Design the wheel body that joins a hub motor to a solid rubber tyre on an electric golf trolley. It should be light and look good from the side, because people see through it.

The motor drum is up to 129.4 mm across where it passes through the wheel. Its six ears have M5 screws on a 148 mm circle, and their back faces lie 19 mm outboard of the tyre's middle plane.

The tyre is 72 mm wide. Its inside is 240 mm in diameter over the middle 38 mm and widens to 248 mm at both edges. It is stretched on and bonded.

Expect 450 N on the tyre from a kerb and 20 N·m from the motor, outdoors in sun, mud and water. That's 6,000 wheels a year, two to a trolley.

At 6,000 a year a mould pays, and glass-filled nylon, PA6-GF30, is tough enough for kerbs and doesn't rust. A solid disc this thick would sink and warp, so the web is a honeycomb: two rings of 18 cells, with walls 3 mm thick in the middle and 2.3 mm at the faces. Even one wall alone, about 100 mm², would see only 4.5 MPa of compression from 450 N. But the rings are staggered, so an outer wall lands on two slanted ones and bends them: 225 N each over 16 mm gives 1.8 N·m if both ends are held stiffly and 3.6 N·m if one can turn, on a section modulus of 45 mm³. That's 40 to 80 MPa, still under the 100 MPa or so that damp PA6-GF30 bears.

The web is 38 mm deep, centred on the tyre, so its outer face meets the drum's ears. The cells taper by 1° both ways from the middle, so the mould's halves pull straight off, and two slides form the rim's outside. The rim flares from the web to the tyre's full 72 mm, with lips at 248 mm.

Six bosses take the M5 screws. At 20 N·m each screw carries 20/(6 × 0.074) = 45 N sideways. The bore is 130.4 mm at its narrowest and clears the drum by about 0.8 mm all round.

Behind each boss, a hollow in the bore takes 0.7 mm off the thick spot between screw hole and bore. It's only 7 mm across at the faces and 6.4 mm in the middle, because 12 of the 18 inner walls reach the screws through the bore's wall. Hollows of 11 and 10.4 mm on the same centres would leave that wall only 0.4 mm thick beside each boss at the faces and 1.3 mm in the middle. These leave at least 2.4 mm.

CAD program (build123d, mm):

```python
"""Honeycomb wheel."""

import math
from build123d import *

SIDES = (-1, 1)  # both ways along z from the middle plane
TYRE_W = 72
RIM_IN, RIM_BED, RIM_LIP = 117, 120, 124
CELLS, CELL_DEPTH, CELL_WALL, CELL_KNEES = 18, 38, 3, (93, 102)
WHEEL_BORE_R = 65.2
WHEEL_BOLTS = 6
WHEEL_BOLT_R = 74
LOW = (Align.CENTER, Align.CENTER, Align.MIN)
CUT = Mode.SUBTRACT
Z = Vector(0, 0, 1)


def slope(height, degrees):
    return abs(height) * math.tan(math.radians(degrees))


def polar(radius, degrees, corner=0):
    return radius * math.cos(math.radians(degrees)), radius * math.sin(math.radians(degrees)), corner


def outline(corners, inset=0.0, on=Plane.XY):
    """A sketch through corners (x, y, radius), drawn in by inset."""
    corners = [(*c, 0)[:3] for c in corners]
    if sum(a[0] * b[1] - b[0] * a[1] for a, b in zip(corners, corners[1:] + corners[:1])) < 0:
        corners.reverse()
    points, bends = [Vector(c[:2]) for c in corners], []
    for k, point in enumerate(points):
        a, b = (point - points[k - 1]).normalized(), (points[(k + 1) % len(points)] - point).normalized()
        turn = math.atan2(a.cross(b).Z, a.dot(b))
        tip = point + Z.cross(a + b) * inset / (1 + a.dot(b))
        radius = corners[k][2] and max(corners[k][2] - inset * math.copysign(1, turn), 0.4)
        reach = radius * math.tan(abs(turn) / 2)
        bends.append((tip - a * reach, tip + (b - a).normalized() * radius * (1 / math.cos(turn / 2) - 1), tip + b * reach))
    with BuildSketch(on) as sketch:
        with BuildLine():
            for k, (start, middle, end) in enumerate(bends):
                if (start - bends[k - 1][2]).length > 1e-6:
                    Line(bends[k - 1][2], start)
                if (end - start).length > 1e-6:
                    ThreePointArc(start, middle, end)
        make_face()
    return sketch.sketch


def taper(corners, *levels, on=Plane.XY, mode=Mode.ADD):
    """A drafted extrusion of one outline through levels (height, inset)."""
    return loft([outline(corners, inset, on.offset(height)) for height, inset in levels], ruled=True, mode=mode)


def turned(profile, mode=Mode.ADD):
    """A profile (radius, z, corner radius) revolved about z."""
    return revolve(outline(profile, on=Plane.XZ), Axis.Z, mode=mode)


def post(spots, z0, z1, d0, d1, mode=Mode.ADD):
    """Drafted bosses or cored holes along z, d0 across at z0 and d1 at z1."""
    (z0, d0), (z1, d1) = sorted([(z0, d0), (z1, d1)])
    with Locations(*[(x, y, z0) for x, y, *_ in spots]):
        if d0 == d1:
            Cylinder(d0 / 2, z1 - z0, align=LOW, mode=mode)
        else:
            Cone(d0 / 2, d1 / 2, z1 - z0, align=LOW, mode=mode)


def both_ways(height, draft, inset=0.0):
    """Levels that lean in from a parting at z = 0."""
    low, high = height if isinstance(height, tuple) else (-height, height)
    lean = math.copysign(1, draft)
    return (low, inset + lean * slope(low, abs(draft))), (0, inset), (high, inset + lean * slope(high, abs(draft)))


WHEEL_BOLT_SPOTS = [polar(WHEEL_BOLT_R, 360 / WHEEL_BOLTS * k)[:2] for k in range(WHEEL_BOLTS)]

half, pitch, (low, high), edge = CELL_DEPTH / 2, 360 / CELLS, CELL_KNEES, TYRE_W / 2
outer = [polar(125, -pitch / 2), polar(125, pitch / 2), polar(high, pitch / 2), polar(low, 0), polar(high, -pitch / 2)]
inner = [polar(high, pitch / 2), polar(low, pitch), polar(58, pitch), polar(58, 0), polar(low, 0)]
with BuildPart() as cell:
    for corners in (outer, inner):
        taper(corners, *both_ways(half, -1, CELL_WALL / 2))
    ring = [(RIM_IN + 0.4, half), (WHEEL_BORE_R + 3.3, half), (WHEEL_BORE_R + 3.6, 0), (WHEEL_BORE_R + 3.3, -half), (RIM_IN + 0.4, -half), (RIM_IN, 0)]
    turned(ring, Mode.INTERSECT)
with BuildPart() as sector:  # the cells round one bolt's boss
    with PolarLocations(0, CELLS // WHEEL_BOLTS, -pitch, 360 / WHEEL_BOLTS):
        add(cell.part)
    for side in SIDES:
        post(WHEEL_BOLT_SPOTS[:1], 0, side * half, 11.6, 11, CUT)
    for side in SIDES:
        post(WHEEL_BOLT_SPOTS[:1], 0, side * half, 5.4, 5.8)
        post([(WHEEL_BORE_R - 2.5, 0)], 0, side * half, 6.4, 7)  # hollows the thick spot between screw hole and bore; wider, it would thin the bore's wall beside the boss
with BuildPart() as wheel:
    section = [(WHEEL_BORE_R + 0.3, half), (RIM_IN + 0.4, half), (RIM_LIP - 3, edge), (RIM_LIP, edge), (RIM_LIP, edge - 2), (RIM_BED, half)]
    turned([(WHEEL_BORE_R, 0), *section, *[(r, -z) for r, z in reversed(section)]])
    with PolarLocations(0, WHEEL_BOLTS):
        add(sector.part, mode=CUT)

result = wheel.part
```
